Two uprights carry a cross-beam, and a 250 kg robot arm hangs from its middle. This is one upright; 400 are needed a year. Heights are from its lower end.

- Below, at 0: a foot plate of 500 × 950 mm with a 40 mm vent hole in the middle.
- Above, at 2,590 mm: a cap plate 400 mm wide and 800 long, its centre 220 mm toward the middle of the portal.
- Front and back: two upright ribs on each face, 12 mm thick, 110 mm either side of the centre line. The front also takes a lug at 1,535 mm.
- Inner face: a knee 210 mm wide, from the top down to 2,105 mm.
- Load: up to 10 kN downward, and 1,530 N m at the top, tipping it to front or back as the arm accelerates.
- The top may move no more than 0.25 mm under that moment.
- Indoors, painted with the rest of the frame.

Stiffness decides this part, since 10 kN on a steel tube is a trifle. I take a square box section, which is equally stiff both ways and gives the ribs and knee flat faces. At 300 × 300 × 10 mm its second moment is about 1.57 × 10⁸ mm⁴. With the foot held, the top moves 1,530 N m × (2.59 m)² / (2 × 210 GPa × I) = 0.16 mm, inside the 0.25 allowed.

The outer corners have a 20 mm radius, which leaves 260 mm of flat. The 210 mm knee fits on that, and so do the ribs, whose outer sides lie 116 mm from the centre.

S235 tube welds readily and is a stock section, so the whole part is one length sawn square at 2,590 mm. It has no holes: the plates close both ends, and the foot plate's hole vents the inside.

The part in build123d (millimetres):

```python
"""Column."""

import math
from build123d import *

LEAD_IN = 0.5
EDGE_BREAK = 0.4  # for cut edges that a hand meets; not used here, since plates cover both sawn ends
PITCH = {3: 0.5, 4: 0.7, 5: 0.8, 6: 1, 8: 1.25, 10: 1.5, 12: 1.75, 16: 2, 20: 2.5}
BOX = 300
BOX_WALL = 10
BOX_CORNER = 20
FOOT_THICK = 25
COLUMN_TOP = 2615
SUB = Mode.SUBTRACT


def spot(axis, w, at=(0, 0)):
    """The point at w along an axis; at is (y, z) across X, (x, z) across Y and (x, y) across Z."""
    u, v = at[:2]
    return Vector({"X": (w, u, v), "Y": (u, w, v), "Z": (u, v, w)}[axis[-1]])


def sketch(axis, w, corners):
    """A face across an axis from corners (u, v) or (u, v, radius)."""
    points, runs = [spot(axis, w, c) for c in corners], []
    for k, (p, c) in enumerate(zip(points, corners)):
        a, b = (points[k - 1] - p).normalized(), (points[(k + 1) % len(points)] - p).normalized()
        r, half = c[2] if len(c) > 2 else 0, math.radians(a.get_angle(b)) / 2
        runs.append([p + a * (r / math.tan(half)), p + (a + b).normalized() * (r / math.sin(half) - r), p + b * (r / math.tan(half))] if r else [p])
    edges = []
    for run, after in zip(runs, runs[1:] + runs[:1]):
        edges += [Edge.make_three_point_arc(*run)] if len(run) > 1 else []
        edges += [Edge.make_line(run[-1], after[0])] if (run[-1] - after[0]).length > 1e-6 else []
    return Face(Wire(edges))


BORES = ("bore", "seat", "pilot")


def pilot_hole(cut):
    """Diameter and full depth of the hole that is drilled first."""
    if cut.kind == "tap":
        return {8: 6.8, 12: 10.2}.get(cut.d, cut.d - PITCH[cut.d]), cut.depth + 2 * PITCH[cut.d]
    return (cut.d - 0.2, cut.depth + 0.5) if cut.kind == "ream" else (cut.d, cut.depth)


def machine(cuts):
    for cut in cuts:
        if cut.kind == "pocket":
            extrude(sketch(*cut.corners), cut.depth, dir=-cut.planes[0].z_dir, mode=SUB)
        elif cut.kind != "face":
            r = cut.d / 2
            profile = [(0, 0), *([(r + LEAD_IN, 0), (r, -LEAD_IN)] if cut.kind in ("seat", "pilot") else [(r, 0)]), (r, -cut.depth)]
            if cut.through or cut.kind in BORES:
                profile += [(0, -cut.depth)]
            else:
                d, deep = pilot_hole(cut)
                profile += [(d / 2, -cut.depth), (d / 2, -deep)] * (d < cut.d) + [(0, -deep - d / 2 * math.tan(math.radians(20)))]
            tool = Solid.revolve(sketch("Y", 0, profile), 360, Axis.Z)
            add([tool.moved(p.location) for p in cut.planes], mode=SUB)


def break_edges(piece):
    chamfer([edge for face in piece.faces().filter_by(Plane.XY) for edge in face.outer_wire().edges()], EDGE_BREAK)


COLUMN_LONG = COLUMN_TOP - FOOT_THICK
side = BOX
wall = BOX_WALL
corner = BOX_CORNER
long = COLUMN_LONG
cuts = ()
dressed = False

with BuildPart() as tube:
    with BuildSketch():
        RectangleRounded(side, side, corner)
        RectangleRounded(side - 2 * wall, side - 2 * wall, corner - wall, mode=SUB)
    extrude(amount=long)
    if dressed:
        break_edges(tube)
    machine(cuts)

result = tube.part
```
